The operator's control box hangs from a swinging arm. This part is the arm's upright pivot, held by friction wherever the operator leaves it.

Heights count from the top of the friction washer on which the part stands.
- Friction washer: 30.5 mm bore, 46 mm outside.
- Bronze bush below it: 30 mm bore, down to -74.
- Two disc springs, 20.4 mm bore, lie between a fixed face at -75 and an end washer at -80.4. They pull the part down with 4.5 kN. An M8 screw holds the end washer.
- Arm: horizontal tube, 33.7 mm outside, axis at +115. It passes right through, because a cable enters at its rear end.
- Bending moment from the arm, with someone leaning on it: 300 N m.
- Swing 60°, by hand, in a wet hall.
- Make 20 a year.

Everything here is round about one axis, so the post is turned from bar and then cross-drilled for the arm. The arm is welded in, and S355 gives strength in a weldable steel.

The body is 48 mm thick. Its shoulder covers the whole friction washer, and the 34 mm cross hole leaves 7 mm of wall on each side of the tube. The body ends 25 mm above the arm's axis.

Below the shoulder is a journal of 29.92 mm, which runs in the bush with about 0.08 mm of play. It carries the full moment: 300 N m on 2,630 mm³ is 114 MPa.

At -74 the journal steps down to a 20 mm pin that centres the disc springs. The pin ends at -80.4, where the end washer meets it, so tightening the M8 screw home sets the springs' height and the friction without measuring. The thread is blind.

CAD program (OpenSCAD, mm):

```openscad
// Arm post. Stands on the friction washer; the pin under its journal guides two disc springs.

$fn = 96;

TRUCK_TOP = 1595;
ARM_Z = 1805;
ARM_SEAT = 34;
POST_D = 48;
POST_SOCKET_H = 90;
POST_RECESS = 20;
LINING_T = 2;
DISC_H = 2.7;
DISC_PIN = 20;
PIN_D = 30;
PIN_FIT = 0.08;
PIN_BUSH_FLANGE_T = 3;
M8_PITCH = 1.25;
eps = 0.01;

function tap_drill(d, pitch) = round((d - pitch) * 10) / 10;

// Holes that end in the drill's point.
module drill_blind(d, depth) {
    rotate_extrude()
        polygon([[0, eps], [0, -depth - 0.3 * d], [d / 2, -depth], [d / 2, eps]]);
}

// Blind threads, drilled three pitches deeper.
module tap_blind(d, pitch, depth) {
    drill_blind(tap_drill(d, pitch), depth + 3 * pitch);
    translate([0, 0, -depth])
        cylinder(d = d, h = depth + eps);
}

POST_SEAT = POST_SOCKET_H + PIN_BUSH_FLANGE_T + LINING_T;

r = POST_D / 2;
journal = (PIN_D - PIN_FIT) / 2;
pin = DISC_PIN / 2;
low = POST_RECESS - 2 * DISC_H - POST_SEAT;
step = POST_RECESS + 1 - POST_SEAT;
arm = ARM_Z - TRUCK_TOP - POST_SEAT;

module post() {
    difference() {
        rotate_extrude()
            polygon([
                [0, low], [pin - 0.5, low], [pin, low + 0.5], [pin, step],
                [journal - 0.5, step], [journal, step + 0.5], [journal, 0], [r, 0],
                [r, arm + 22], [r - 3, arm + 25], [0, arm + 25]
            ]);
        translate([0, 0, low])
            rotate([180, 0, 0])
                tap_blind(8, M8_PITCH, 19);
        translate([0, 0, arm])
            rotate([90, 0, 90])
                cylinder(d = ARM_SEAT, h = POST_D + 2, center = true);
    }
}

post();
```
